A palm-sized drone needs a propeller that turns clockwise, seen from above, inside a duct. Heights are from the drone's underside. The steel shaft is 1 mm across and ends at 12.1 mm, with a 0.2 mm chamfer. The duct's radius is 18.38 mm at a height of 9 mm and widens upward; nothing may rise above 13 mm. A gear housing below reaches 8.6 mm, and the shaft can rise 0.03 mm in flight and drop 0.1 mm at rest. It must lift 0.14 N in hover, at about 22,200 rpm, and 0.23 N at 28,300 rpm, where the torque is 1.49 mN m. The owner changes it with bare fingers. Each drone has two of this hand: 100,000 a year.

Owners will knock and bend these blades, so I use tough unfilled nylon, injection moulded. Three blades, 35.7 mm across, leave 0.53 mm to the duct. They are cambered, pitched at about 25 degrees, and 0.84 mm thick at the root and 0.72 at the tip, the least I trust to fill.

At full speed an even blade would pull its root with about 1130 x 2964² x 0.01785² / 2 = 1.6 MPa. The trailing edge is cut away near the hub, which roughly doubles that, still little for nylon.

The bore is 0.94 mm and grips over 1.5 mm only, below which it widens to 1.4 mm: enough to drive, short enough to pull off. The hub ends at 12.9 mm, and its stem clears the housing by 0.3 mm at rest.

One weak point is the bore's floor. Round its 0.55 mm vent it meets only a narrow rim of the shaft's end, so a hard push can sink the shaft in slightly.

The model, in FreeCAD:

```python
"""Propeller CW."""

import math
import FreeCAD as App
import Part
from FreeCAD import Vector

HEIGHT = 13
POST_DRAFT = 1
SHAFT_L = 11
SHAFT_POINT = 0.2
SHAFT_Z = 1.1
PROP_R, BLADES = 17.85, 3
HUB_D, HUB_Z, HUB_TOP, STEM_D, STEM_Z = 3.6, 11.1, 12.9, 2.6, 9
PROP_BORE, PROP_GRIP_L, PROP_MOUTH_D = 0.94, 1.5, 1.4  # a short grip behind a long lead-in, so that fingers pull it off
PROP_VENT_D = 0.55  # the bore's floor stops on the shaft's end, and sets the blades' height
BLADE_ROOT = (0, (-1.4, 12.45), (1.9, 11.8), (5.2, 9.25), 0.85)
BLADE_TIP = (18.2, (-1.9, 12.45), (1.9, 11.7), (5.1, 9.3), 0.72)
BLADE_FOIL = [(0.03, 0.55), (0.12, 0.9), (0.3, 1), (0.55, 0.97), (0.8, 0.85), (1, 0.45)]  # share of chord, share of thickness
HEEL_ROOT, HEEL_CORNER, HEEL_R, TIP_CORNER_R = (1.4, 1), (3.6, 5), 1.5, 1.5  # the trailing edge is cut away over the gear housing


def lean(height, angle):
    return height * math.tan(math.radians(angle))


def camber(row):
    """The mean line of a blade's section, in the plane of (across, height)."""
    return Part.Arc(*[Vector(row[0], *point) for point in row[1:4]]).toShape()


def blade_section(row):
    line, thickness = camber(row), row[4]
    start, span = line.FirstParameter, line.LastParameter - line.FirstParameter
    back, face = [], []
    for at, share in BLADE_FOIL:
        point = line.valueAt(start + at * span)
        offset = Vector(1, 0, 0).cross(line.tangentAt(start + at * span)) * (share * thickness / 2)
        back.append(point + offset)
        face.append(point - offset)
    foil = Part.BSplineCurve()
    foil.interpolate(back[::-1] + [line.valueAt(start)] + face)
    return Part.Wire([foil.toShape(), Part.LineSegment(face[-1], back[-1]).toShape()])


def blade_outline():
    """A blade seen from above, as a tall prism; the leading edge is left to its sections."""
    lead = BLADE_TIP[1][0] - 0.4
    rim_lead = Vector(math.sqrt(PROP_R**2 - lead**2), lead, 0)
    rim_heel = Vector(math.sqrt(PROP_R**2 - HEEL_CORNER[1]**2), HEEL_CORNER[1], 0)
    sides = Part.makePolygon([rim_heel, Vector(*HEEL_CORNER, 0), Vector(*HEEL_ROOT, 0), Vector(0, 0, 0), Vector(0, lead, 0), rim_lead])
    rim = Part.Arc(rim_lead, Vector(PROP_R, 0, 0), rim_heel).toShape()
    outline = Part.Face(Part.Wire(sides.Edges + [rim])).extrude(Vector(0, 0, 2 * HEIGHT))

    upright = [e for e in outline.Edges if e.BoundBox.ZLength > HEIGHT]
    heel = [e for e in upright if HEEL_ROOT[0] + 1 < e.CenterOfMass.x < PROP_R / 2]
    outline = outline.makeFillet(HEEL_R, heel)
    upright = [e for e in outline.Edges if e.BoundBox.ZLength > HEIGHT]
    tips = [e for e in upright if e.CenterOfMass.x > PROP_R / 2]
    return outline.makeFillet(TIP_CORNER_R, tips)


def blade():
    loft = Part.makeLoft([blade_section(row) for row in (BLADE_ROOT, BLADE_TIP)], True, True)
    return loft.common(blade_outline())


def propeller_bore():
    bore, vent, floor = PROP_BORE / 2, PROP_VENT_D / 2, SHAFT_Z + SHAFT_L
    grip = floor - SHAFT_POINT - PROP_GRIP_L
    mouth = Part.makeCone(PROP_MOUTH_D / 2, bore, grip - STEM_Z, Vector(0, 0, STEM_Z))
    return mouth.multiFuse([
        Part.makeCylinder(bore, floor - grip, Vector(0, 0, grip)),
        Part.makeCylinder(vent, HUB_TOP - floor, Vector(0, 0, floor)),
    ])


def make_propeller_cw():
    stem = Part.makeCone(STEM_D / 2 - lean(HUB_Z - STEM_Z, POST_DRAFT), STEM_D / 2, HUB_Z - STEM_Z, Vector(0, 0, STEM_Z))
    hub = Part.makeCylinder(HUB_D / 2, HUB_TOP - HUB_Z, Vector(0, 0, HUB_Z))
    one = blade()
    blades = [one.rotated(Vector(0, 0, 0), Vector(0, 0, 1), i * 360 / BLADES) for i in range(BLADES)]
    propeller = hub.fuse(stem).multiFuse(blades).removeSplitter()
    propeller = propeller.cut(propeller_bore())
    propeller = propeller.cut(Part.makeCone(PROP_VENT_D / 2 - 0.05, PROP_BORE / 2, 0.25, Vector(0, 0, HUB_TOP - 0.25)))
    return propeller.removeSplitter()


result = make_propeller_cw()
Part.show(result)
```
